Joins four guide carriages, a belt and a load on a covered linear slide.

- Datum: z = 0 on the carriages' tops; x along the travel, from the middle (mm).
- Carriages: centres (±46, ±35), 34 wide, four M4 each on a 26 square, 5 deep.
- Belt carrier below: M4 at (±8, 9). Sensor flag below: M3 at (29, -12.5) and (41, -12.5).
- Trough walls: y = 53 to 55 on both sides, up to z = 3.
- Fixed cover above: underside z = 20, edges down to z = 14 at y = ±55, top z = 23.
- The load sits at z = 25, y = ±61.5: M5 at x = -32, 2 and 32; 6 mm dowels at x = 17.
- End buffers meet it at x = ±68, y = ±9, z = 7.
- Load 180 N; drive 210 N. The two rails may be slightly out of parallel.
- 300 a year.

The load sits above a fixed cover and the carriages below it, so the saddle must come out sideways under the cover's edges and rise outside them. I mill it from one 6061 block and anodise it; a joint here would cost stiffness.

The plate is 136 x 110 x 12 mm, and its ends meet the buffers. Toward the sides its underside steps up to z = 4, which clears the trough's walls by 1 mm. The 8 mm that remain pass 2 mm under the cover's edges. Wings 80 mm long then rise to z = 25. At the neck 90 N acts 9.5 mm out: 855 N·mm on 853 mm³, or 1 MPa.

Two short ribs, 2.5 mm deep, locate one row of carriages. The other row has only clearance holes, so it settles to its own rail before it is tightened.

Counterbores 4.5 mm deep sink the M4 heads. The dowel holes are reamed 0.02 mm under size, so that the pins stay in.

The model, in build123d:

```python
"""Saddle. The carriages' tops, z = 0 in the brief, lie at z = 42 (SADDLE_LOW) here."""

from build123d import *

MODULE_W = 110
TROUGH_WALL = 2
TROUGH_H = 45
RAIL_Y, BLOCK_X = 35, 46
SADDLE_L, SADDLE_LOW, SADDLE_T, SADDLE_PLAY = 136, 42, 12, 1
WING_L, WING_IN, WING_OUT, WING_TOP = 80, 56, 67, 67
WING_TAPS, WING_DOWEL = (-32, 2, 32), 17
DATUM_W, DATUM_H = 3, 2.5  # the rib that one row of carriages lies against
CARRIER_BOLT = (8, 9)
FLAG_HOLES = ((29, -12.5), (41, -12.5))
RAILS = {  # width, height, hole pitch, screw, counterbore depth, height over block, gap, block width, length, holes along, across, depth
    15: (15, 15, 60, 4, 5.3, 28, 4.3, 34, 61.4, 26, 26, 5),
    12: (12, 8, 25, 3, 4.5, 13, 3, 27, 34.7, 15, 20, 3.5),
    9: (9, 6.5, 20, 3, 3.5, 10, 2, 20, 40, 16, 15, 3)}
PRESS = 0.02  # by this much the reamed seat of a dowel (m6) is under size
METRIC = {3: (0.5, 2.5, 3.4, 6.5, 5.5, 5.7, 2.5), 4: (0.7, 3.3, 4.5, 8.5, 7, 7.6, 3), 5: (0.8, 4.2, 5.5, 10, 8.5, 9.5, 4),
          6: (1, 5, 6.6, 11, 10, 10.5, 5), 8: (1.25, 6.8, 9, 15, 13, 14, 6)}
PX = (1, 0, 0)
PY = (0, 1, 0)
PZ = (0, 0, 1)
NZ = (0, 0, -1)
BOTH = (-1, 1)
CUT = Mode.SUBTRACT
HANG = (Align.CENTER, Align.CENTER, Align.MAX)


def spot(point, way=PZ, along=None):
    """A place on a face whose outward normal is way."""
    return Plane(point, x_dir=along or (PY if abs(Vector(way).X) > 0.9 else PX), z_dir=way).location


def spots(points, way=PZ, along=None):
    return [spot(point, way, along) for point in points]


def square(x_pitch, y_pitch, z=0, at=(0, 0)):
    return [(at[0] + i * x_pitch / 2, at[1] + j * y_pitch / 2, z) for i in BOTH for j in BOTH]


def block(x0, x1, y0, y1, z0, z1, mode=Mode.ADD):
    with Locations(((x0 + x1) / 2, (y0 + y1) / 2, (z0 + z1) / 2)):
        Box(abs(x1 - x0), abs(y1 - y0), abs(z1 - z0), mode=mode)


def drill(places, d, depth):
    with Locations(*places):
        Cylinder(d / 2, depth, align=HANG, mode=CUT)


def tap(places, size, depth):
    """Blind threads, drilled two pitches deeper."""
    drill(places, size, depth)
    drill(places, METRIC[size][1], depth + 2 * METRIC[size][0])


def clearance(places, size, depth):
    drill(places, METRIC[size][2], depth)


def counterbore(places, size, depth, sink=None):
    clearance(places, size, depth)
    drill(places, METRIC[size][3], sink or size + 0.5)


def lead_in(places, d, size=0.5):
    with Locations(*places):
        Cone(d / 2 - size, d / 2 + size, 2 * size, align=HANG, mode=CUT)


def dowel_holes(places, d, depth):
    drill(places, d, depth)
    lead_in(places, d)


def on_wings(along, z):
    return [(x, side * (WING_IN + WING_OUT) / 2, z) for x in along for side in BOTH]


BLOCK_SCREWS = [hole for x, y, _ in square(2 * BLOCK_X, 2 * RAIL_Y) for hole in square(*RAILS[15][9:11], SADDLE_LOW + SADDLE_T, (x, y))]
CARRIER_BOLTS = [(side * CARRIER_BOLT[0], CARRIER_BOLT[1], SADDLE_LOW + SADDLE_T) for side in BOTH]

with BuildPart() as saddle:
    with BuildSketch(Plane.XY.offset(SADDLE_LOW)) as outline:
        Rectangle(SADDLE_L, MODULE_W)
        Rectangle(WING_L, 2 * WING_OUT)
        fillet([v for v in outline.vertices() if abs(v.Y) < WING_IN], 5.5)
    extrude(amount=SADDLE_T)
    for side in BOTH:
        block(-WING_L / 2, WING_L / 2, side * WING_IN, side * WING_OUT, SADDLE_LOW, WING_TOP)
        block(-SADDLE_L, SADDLE_L, side * (MODULE_W / 2 - TROUGH_WALL - SADDLE_PLAY), side * WING_OUT, SADDLE_LOW, TROUGH_H + SADDLE_PLAY, CUT)  # over the trough's wall
    datum = RAIL_Y - RAILS[15][7] / 2
    for x in (-BLOCK_X, BLOCK_X):
        block(x - 10, x + 10, datum - DATUM_W, datum, SADDLE_LOW - DATUM_H, SADDLE_LOW)
    counterbore(spots(BLOCK_SCREWS + CARRIER_BOLTS), 4, SADDLE_T)
    drill(spots([(x, y, SADDLE_LOW) for x, y in FLAG_HOLES], NZ), 3, SADDLE_T)
    tap(spots(on_wings(WING_TAPS, WING_TOP)), 5, 14)
    dowel_holes(spots(on_wings([WING_DOWEL], WING_TOP)), 6 - PRESS, WING_TOP)

result = saddle.part
```
